The rider locks a brake disc lock by pressing this part down with a thumb. Datum: its axis at the lower end, z up.

- Slides 12 mm in a 21 mm bore; top face at z = 26.6.
- A steel pin's head, 15.8 mm across, fills z = 0 to 11. Two 2.5 mm dowels, pressed in from +x and -x at z = 3.4, hold it.
- A key core, 15 mm across, fills z = 11 to 24.8 and must stop after 60 degrees. Its wall has a 117 degree window, centred on -y, round 12 mm discs.
- A 2.5 x 9.8 mm needle at y = 7.3 locks the core against 1 N m and must be pushed in by turning.
- A bolt nose 7 mm wide leaves at z = 6.8 to 10.8, 40 degrees from +y toward +x. Its 3.8 mm spring bears opposite, 9.1 mm from the axis.
- The key is 6 x 2.5 mm.
- 1,500 N acts sideways on the pin, 20 mm below; the lock's body takes most of it.
- Outdoors; 100,000 a year.

So many inner shapes at this volume call for a zinc die casting, chromed for the thumb and the weather. The outside is 20.8 mm, which leaves 0.2 mm of play in the bore.

Everything inside opens toward the lower end, so one drafted core forms it: the room for the key core, the needle's groove, the bolt's slot and the spring's seat. The groove has sloping flanks, which push the needle in when the core turns. A lug 1.8 mm high and 57 degrees wide stands in the core's window and stops it after 60 degrees.

The seat for the pin's head is bored to 16 mm, because draft would let the head rock. That leaves a 2.4 mm wall, and only about 1 mm behind the bolt's spring. This is where a side load on the pin will show first, so it needs a test. The dowel hole is reamed to 2.48 mm for a press fit.

The top is 1.5 mm thick with an 8 mm key opening, flared to 10 mm, so the 12 mm discs cannot come out.

The model, in CadQuery:

```python
"""Barrel."""

from math import cos, radians, sin, tan
import cadquery as cq

HEIGHT = 59
BORE_D = 21
KEY_RECESS_D = 10
DRAFT = 0.6
CORE_DRAFT = 1
CODE = (0, 2, 1, 3, 1, 2, 0)
KEY_TURN = 90
CORE_TURN = 60
DISC_D = 12
DISC_T = 1
GUARD_T = 2
END_PLAY = 0.3
TAB_ANGLE = 25
SPACER_H = 0.4
PITCH = DISC_T + SPACER_H
WINDOW = KEY_TURN + TAB_ANGLE
WINDOW_START, WINDOW_DRAFT = 270 - WINDOW / 2, 1.2
SIDEBAR_D = 2.5
SIDEBAR_Y = 7.3
GROOVE_FLANK = 50
CARRIER_FLOOR = 2.3
FACE_T = 1.5
CARRIER_H = CARRIER_FLOOR + len(CODE) * PITCH + GUARD_T - END_PLAY
CARRIER_Z = HEIGHT - FACE_T - END_PLAY - CARRIER_H
BARREL_D, BARREL_CORE_D, SEAT_D, SEAT_H, LUG_H = BORE_D - 0.2, 15.5, 16, 11, GUARD_T - 0.2
BARREL_Z = CARRIER_Z - SEAT_H
BARREL_H = HEIGHT - BARREL_Z
STUD_D = 2.5
STUD_UP = 3.4
STUD_HOLE_D = STUD_D - 0.02
BOLT_TAIL = -0.85
NOSE_W = 7
SPRING_SEAT_Y = -9.1
BOLT_TURN = -40  # from +y toward +x, the way the bolt shoots
BOLT_SPRING = dict(wire=0.5, outer=3.8, active_coils=7, free_length=11, fitted_length=BOLT_TAIL - SPRING_SEAT_Y)  # it reseats a knocked bolt
SPRING_SEAT_W = BOLT_SPRING["outer"] + 0.4


def lean(height, angle=DRAFT):
    return height * tan(radians(angle))


def polar(radius, angle):
    return radius * cos(radians(angle)), radius * sin(radians(angle))


def sector(plane, inner, outer, start, angle):
    middle, end = start + angle / 2, start + angle
    return (
        plane.moveTo(*polar(inner, start))
        .lineTo(*polar(outer, start))
        .threePointArc(polar(outer, middle), polar(outer, end))
        .lineTo(*polar(inner, end))
        .threePointArc(polar(inner, middle), polar(inner, start))
        .close()
    )


def vee(y, way, play=0, flank=45):
    """A seat for the sidebar at y, with flanks that cam it out; it deepens along way."""
    r = SIDEBAR_D / 2 + play
    flat = lean(r, flank / 2) + 0.05
    mouth = flat + lean(2, 90 - flank)
    return [(way * x, y + way * d) for x, d in ((flat, r), (-flat, r), (-mouth, r - 2), (mouth, r - 2), (flat, r))]


def bolt_room():
    # in the barrel, a slot for the bolt's nose and a flat-bottomed groove that seats its spring
    plane = cq.Workplane("XY").transformed(rotate=(0, 0, BOLT_TURN))
    nose = (
        plane.center(0, BARREL_D / 2)
        .rect(NOSE_W + 0.2 + 2 * lean(SEAT_H), BARREL_D)
        .extrude(SEAT_H, taper=DRAFT)
    )
    groove = cq.Sketch().rect(SPRING_SEAT_W + 2 * lean(SEAT_H), SEAT_D).vertices().fillet(0.4).reset()
    spring = (
        plane.center(0, SPRING_SEAT_Y - lean(SEAT_H) + SEAT_D / 2)
        .placeSketch(groove)
        .extrude(SEAT_H, taper=DRAFT)
    )
    return nose.union(spring)


def barrel_casting():
    depth = BARREL_H - FACE_T
    hollow = (  # with the sidebar's groove
        cq.Sketch()
        .circle(BARREL_CORE_D / 2)
        .polygon(vee(SIDEBAR_Y, 1, lean(depth - FACE_T), GROOVE_FLANK))
        .clean()
    )
    core = cq.Workplane("XY").placeSketch(hollow).extrude(depth, taper=DRAFT).faces(">Z").edges().fillet(0.3)
    # a lug in the carrier's window stops it both ways
    lug = sector(
        cq.Workplane("XY", origin=(0, 0, depth)),
        DISC_D / 2 + 0.2,
        SEAT_D / 2,
        WINDOW_START - WINDOW_DRAFT + 0.1,
        WINDOW - CORE_TURN + 2 * WINDOW_DRAFT - 0.2,
    ).extrude(-LUG_H, taper=CORE_DRAFT)
    return (
        cq.Workplane("XY")
        .circle(BARREL_D / 2)
        .extrude(BARREL_H)
        .faces(">Z").edges().fillet(0.4)
        .faces("<Z").edges().chamfer(0.4)
        .cut(core)
        .union(lug)
        .cut(bolt_room())
        .copyWorkplane(cq.Workplane("XY", origin=(0, 0, BARREL_H)))
        .cskHole(KEY_RECESS_D - 2, KEY_RECESS_D, 90, depth=FACE_T)
    )


seat = cq.Workplane("XY").circle(SEAT_D / 2).extrude(SEAT_H)  # seat for the pin's head
# the retainer is pressed into one end and the stud into the other
stud_hole = cq.Workplane("YZ").center(0, STUD_UP).circle(STUD_HOLE_D / 2).extrude(BORE_D / 2, both=True)

result = barrel_casting().cut(seat).cut(stud_hole)
```
